- Purpose: a firm mounting low on a manipulator's column for a bracket that carries a customer's shelf.
- Column: 200 mm square steel tube, 6 mm wall, 10 mm corner radii. A guided weight runs inside, so nothing may enter the tube.
- Bracket: 6 mm plate, 150 mm high, with four 9 mm holes for M8 x 16 screws. They are 56 mm apart across and 70 mm apart in height, the lower row 45 mm above the bracket's lower edge.
- The screws' centre line stands 30 mm behind the middle of the column's face.
- Load: 30 kg, centred 200 mm off the face.
- The bracket must come off again.
- Painted, indoors. 40 a year.

Screws straight into the 6 mm column wall would pass through into the weight's path. So the column gets a pad of its own: 12 mm S235 plate, laser-cut, tapped with four M8 holes and welded on.

An M8 x 16 screw passes 6 mm of bracket and engages 10 mm of thread, which leaves 2 mm before the column's wall. The load's 59 N m over rows 70 mm apart puts about 0.4 kN on each upper screw, little for M8.

The outline, 110 x 140 mm, spreads that pull over the thin wall. From the screws' centre line the flat of the column's face ends 60 mm to the rear. The pad's 55 mm half-width leaves 5 mm there for the weld. The holes sit 45 mm above and 25 mm below the pad's middle, which brings its lower edge level with the bracket's.

CAD program (build123d, mm):

```python
"""Foot pad."""

from functools import cache
from build123d import *

def grid(xs, ys):
    return [(x, y) for x in xs for y in ys]


def both(half, about=0):
    return (about - half, about + half)


PAD_PLATE = (110, 140, 12)
PAD_PLATE_HOLES = grid(both(28), (-25, 45))


def holes(d, points=((0, 0),), plane=Plane.XY, depth=None):
    with Locations(*[plane.location * Pos(u, v) for u, v in points]):
        Hole(d / 2, depth)


def rounded(w, h, radius, at=(0, 0)):
    with BuildSketch() as outline:
        with Locations(at):
            RectangleRounded(w, h, radius)
    return outline.sketch


@cache
def make_foot_pad():
    with BuildPart() as pad:
        extrude(rounded(PAD_PLATE[0], PAD_PLATE[1], 5), PAD_PLATE[2])
        holes(8, PAD_PLATE_HOLES)
    return pad.part


result = make_foot_pad()
```
